- Stands on the base of a soldering machine and holds the nest in which the work lies. It sets the nest front to back and in height.
- Datum: base surface under the part's middle; x right, y to the rear, z up.
- Base: one slot along x at y 0, with M4 slot nuts. Button-head screws, 7.6 mm across the head and 10 mm long, must go in from above.
- Nest: a flat plate 54 mm long and 30 mm high, standing upright along y at x −2. With the jaw on its face it is 10 mm thick and reaches to x −12. Two M3 screws, 42 mm apart, pass through it at mid-height.
- Nest middle: adjustable from z 23 to z 37.
- Adjustment along y: 15 mm either way.
- Load: a push of 20 N by hand, up to 66 mm above the base; the iron presses with under 6 N.
- 200 a year.

A level foot for the base and an upright web for the nest make a tee section. It is sawn 54 mm long, the nest's length, from stock 6063-T6 tee of 40 × 40 × 4 mm. Only slots are then milled. A 3 mm foot and a height of 41 mm would leave 1 mm more web above the slots, but that section is no stock size, and 200 a year take only some 11 m of it, too little to pay for a die.

The foot is 40 mm wide and 4 mm thick, so its 10 mm screws reach 6 mm into the base. Two slots at x ±15 run along y, 34 mm long and 4.5 mm wide, so a 4 mm screw travels 30 mm, the ±15 mm asked. At that distance the screw heads stay clear of the web and a key reaches them from above.

The web is 4 mm thick and 40 mm high. Two upright slots, 42 mm apart and 17 mm long, let the M3 screws travel 14 mm, from z 23 to z 37. Above them 1.5 mm of web remain.

The 20 N push bends the web at its foot with 20 × 62 = 1,240 N mm. Divided by 54 × 4² / 6 = 144 mm³, that is 9 MPa.

CAD program (FreeCAD, mm):

```python
"""Fixture tee."""

import FreeCAD as App
import Part
from FreeCAD import Vector

CELL = 30
PAD_H = 4
BASE_TOP = PAD_H + CELL
CLEAR = {3: 3.4, 4: 4.5, 5: 5.5}
TEE_W, TEE_H, TEE_L, TEE_FOOT, TEE_WEB, TEE_R = 40, 40, 54, 4, 4, 1  # stock tee 40 x 40 x 4
TEE_SLOTS = 30
FIXTURE_SET = 15
NEST_H = 30
NEST_UP = 8
NEST_SCREWS = 42
NEST_SET = 14  # slots in the tee raise the nest to a tilted iron
NEST_Z = BASE_TOP + NEST_UP + NEST_H / 2


def both_sides(half):
    """The outline whose right half is given, rising."""
    return [*half, *[(-x, y) for x, y in reversed(half)]]


def tee():
    outline = both_sides([(TEE_W / 2, 0), (TEE_W / 2, TEE_FOOT), (TEE_WEB / 2, TEE_FOOT), (TEE_WEB / 2, TEE_H)])
    points = [Vector(x, -TEE_L / 2, z) for x, z in outline]
    section = Part.Face(Part.makePolygon(points + points[:1]))
    solid = section.extrude(Vector(0, TEE_L, 0))
    corners = [
        e for e in solid.Edges
        if abs(abs(e.CenterOfMass.x) - TEE_WEB / 2) < 1e-4 and abs(e.CenterOfMass.z - TEE_FOOT) < 1e-4
    ]
    return solid.makeFillet(TEE_R, corners)


def slot(centre, along, across, length, width):
    """A slot's face, by its overall length and width."""
    end = along * ((length - width) / 2)
    tip = along * (length / 2)
    side = across * (width / 2)
    return Part.Face(Part.Wire([
        Part.LineSegment(centre + side - end, centre + side + end).toShape(),
        Part.Arc(centre + side + end, centre + tip, centre - side + end).toShape(),
        Part.LineSegment(centre - side + end, centre - side - end).toShape(),
        Part.Arc(centre - side - end, centre - tip, centre + side - end).toShape(),
    ]))


X, Y, Z = Vector(1, 0, 0), Vector(0, 1, 0), Vector(0, 0, 1)

cuts = []
for x in (-TEE_SLOTS / 2, TEE_SLOTS / 2):
    face = slot(Vector(x, 0, 0), Y, X, 2 * FIXTURE_SET + 4, CLEAR[4])
    cuts.append(face.extrude(Vector(0, 0, TEE_FOOT)))
for y in (-NEST_SCREWS / 2, NEST_SCREWS / 2):
    face = slot(Vector(-TEE_WEB, y, NEST_Z - BASE_TOP + NEST_SET / 2), Z, Y, NEST_SET + 3, CLEAR[3])
    cuts.append(face.extrude(Vector(2 * TEE_WEB, 0, 0)))

result = tee().cut(cuts).removeSplitter()
Part.show(result)
```
